One motor turns two cutting augers. Between the motor's gear and each auger's gear runs an idler, and that is your part: 60 a year.

Both neighbours have 28 teeth, module 1.5, 20°, and are 16 mm wide. Their axes are 105 mm apart, and the idler's axis lies on the line between them, halfway. It turns on a fixed 8 mm pin with two 608 bearings (22 mm outside, 7 mm wide each) side by side.

The motor gives 9.2 N m at peak, and if one auger jams, all of it goes through one idler. The augers turn at 360 rpm in either direction. Everything sits in grease in a closed pocket with a radius of 34.5 mm round the idler's axis.

Half of 105 mm is 52.5 mm, and with 28 teeth on the neighbours this leaves 42 teeth. The tip radius is 33 mm, 1.5 mm inside the pocket wall.

The jam case sets the load: 9.2 / 0.021 = 438 N at each mesh. The tooth root sees 438 / (14 x 1.5 x 0.4) = 52 MPa, so plain C45 is enough. Because the three axes lie in line, both tooth forces push the idler the same way, and the bearings share 876 N.

The width is 14 mm, exactly the two bearings. The body stays a plain disc without hub or web. Its bore is turned to 21.99 mm, a light press fit, so the outer rings turn with the gear while the pin stands still.

Blanks are turned and bored in one chucking, which keeps the bore square to the face, then hobbed and blackened.

The model, in build123d:

```python
"""Idler gear. Runs on two bearings between the motor's gear and an auger's"""

import math
from dataclasses import dataclass
from build123d import *

Z = Vector(0, 0, 1)
PITCH = {3: 0.5, 4: 0.7, 5: 0.8, 6: 1, 8: 1.25, 10: 1.5}
CLEARANCE = {3: 3.4, 4: 4.5, 5: 5.5, 6: 6.6, 8: 9, 10: 11}
COUNTERBORE = {4: 8, 5: 10, 6: 11, 8: 18}
SINK = 2.24  # head of ISO 10642 over its thread
LEAD_IN = 0.5
GRIP = 0.01
MODULE, PRESSURE_ANGLE, BACKLASH = 1.5, 20, 0.15
TOOTH_PITCH = math.pi * MODULE
BEARING_608 = (8, 22, 7)
IDLER_TEETH = 42
IDLER_W = 2 * BEARING_608[2]
IDLER_BORE = BEARING_608[1] - GRIP


@dataclass
class Holes:
    """A row of like holes: their mouths, the way that the drill goes, and how deep.
    kind: clear, sunk or bored (for a screw of that size), tapped (through), blind (tapped so deep), plain, dowel (reamed), seat (bored)."""

    kind: str
    size: float
    at: list
    way: Vector
    depth: float
    fine: float = 0
    through: bool = True

    @property
    def pitch(self):
        return self.fine or PITCH[self.size]

    @property
    def head_depth(self):
        return self.size + 0.5 if self.kind == "bored" else 0


def under(kind, size, points, depth, through=True):
    """Holes that enter a plate from its face at z = 0."""
    return Holes(kind, size, [(u, v, 0) for u, v in points], Z, depth, 0, through)


def drill(*rows):
    """Cuts rows of holes from the part that is being built."""
    sunk = dict(align=(Align.CENTER, Align.CENTER, Align.MIN), mode=Mode.SUBTRACT)
    for row in rows:
        with Locations(*[Plane(p, z_dir=row.way) for p in row.at]):
            Cylinder((CLEARANCE[row.size] if row.kind in ("clear", "sunk", "bored") else row.size) / 2, row.depth, **sunk)
            if row.kind == "sunk":
                Cone(SINK * row.size / 2, row.size / 2, (SINK - 1) * row.size / 2, **sunk)
            elif row.kind == "bored":
                Cylinder(COUNTERBORE[row.size] / 2, row.head_depth, **sunk)
            elif row.kind == "blind":
                Cylinder(round(row.size - row.pitch, 1) / 2, row.depth + 3 * row.pitch, **sunk)
            elif row.kind == "seat":
                Cone(row.size / 2 + LEAD_IN, row.size / 2, LEAD_IN, **sunk)


def polar(radius, angle, centre=(0, 0)):
    return centre[0] + radius * math.cos(math.radians(angle)), centre[1] + radius * math.sin(math.radians(angle))


def teeth(count):
    """The involute outline of a spur gear, a tooth on +x."""
    pitch_r = MODULE * count / 2
    base_r, root_r, tip_r = pitch_r * math.cos(math.radians(PRESSURE_ANGLE)), pitch_r - 1.25 * MODULE, pitch_r + MODULE
    involute = lambda r: math.tan(a := math.acos(min(base_r / r, 1))) - a
    half = lambda r: math.degrees((TOOTH_PITCH - 2 * BACKLASH) / (4 * pitch_r) + involute(pitch_r) - involute(r))
    flank = lambda k, r, side: polar(r, 360 * k / count + side * half(r))
    edges = []
    for k in range(count):
        edges += [Edge.make_three_point_arc(*[flank(k, r, -1) for r in (root_r, pitch_r, tip_r)]), Edge.make_line(flank(k, tip_r, -1), flank(k, tip_r, 1)),
                  Edge.make_three_point_arc(*[flank(k, r, 1) for r in (tip_r, pitch_r, root_r)]), Edge.make_line(flank(k, root_r, 1), flank(k + 1, root_r, -1))]
    return Face(Wire(edges))


with BuildPart() as part:
    extrude(teeth(IDLER_TEETH), IDLER_W, Z)
    drill(under("seat", IDLER_BORE, [(0, 0)], IDLER_W))

result = part.part
```
